To change a robot's battery, someone reaches between two wheels and draws the pack out sideways by this piece. The pack is 138 x 46 x 30 mm, weighs 0.4 kg and drags on foam; a 20 mm strap runs lengthwise along the middle of its top, whose edges are rounded to R2. From the pack's end, the wheels' inner faces are 11 mm out and their outer faces 48 mm out, with 60 mm between the wheels, and there are 16 mm of headroom over the pack; allow for a 20 N tug, indoors, and 50 pieces a year.

The drag is about 4 N, so the 20 N tug sets the strength. A flat strip of 0.5 mm PET film does the job: it bends aside, insulates, and is laser-cut in one pass.

Between the strap's edge, 10 mm from the middle, and the start of the rounding at 21 mm there are 11 mm of flat top. The strip is 10 mm wide to fit there, and is stuck down with adhesive tape. It reaches 52.5 mm onto the pack, 50.5 mm of it on the flat, so 20 N over 505 mm² shears the adhesive with only 0.04 MPa.

Outside, it ends in a ring 20 mm across with a 13 mm hole, to pinch or hook with a fingertip. The ring reaches 28 mm from the pack, past the wheels' inner faces but not beyond their outer ones. Its two 3.5 mm sides see 20 / 3.5 = 6 MPa of plain tension, but the pull also bends the ring. At worst, with the pull at one point, 0.318 x 20 x 8.25 = 52 N mm on a section modulus of 0.5 x 3.5² / 6 = 1.02 mm³ makes 51 MPa at its outer end. Oriented PET film yields at about 100 MPa, so the ring holds.

The part in FreeCAD (millimetres):

```python
"""Battery tab. Stuck on the pack beside the strap; its eye stands out between the left wheels, from the pack's end at x = 0."""

import FreeCAD as App
import Part
from FreeCAD import Vector

TAB_W = 10
TAB_LAP = 50
TAB_L = 28
TAB_EYE = 20
TAB_T = 0.5

length = TAB_L + TAB_LAP - TAB_EYE + TAB_W / 2
x_min = (TAB_L - TAB_LAP - TAB_EYE) / 2 - length / 2
strip = Part.makeBox(length, TAB_W, TAB_T, Vector(x_min, -TAB_W / 2, 0))

# The corners at the other end lie within the eye
corners = [
    e for e in strip.Edges
    if e.BoundBox.ZLength > TAB_T / 2 and e.CenterOfMass.x < x_min + 0.01
]
strip = strip.makeFillet(1, corners)

eye_center = Vector(TAB_L - TAB_EYE / 2, 0, 0)
eye = Part.makeCylinder(TAB_EYE / 2, TAB_T, eye_center)
hole = Part.makeCylinder(TAB_EYE / 2 - 3.5, TAB_T + 2, eye_center - Vector(0, 0, 1))

tab = strip.fuse(eye).cut(hole).removeSplitter()

result = tab
Part.show(result)
```
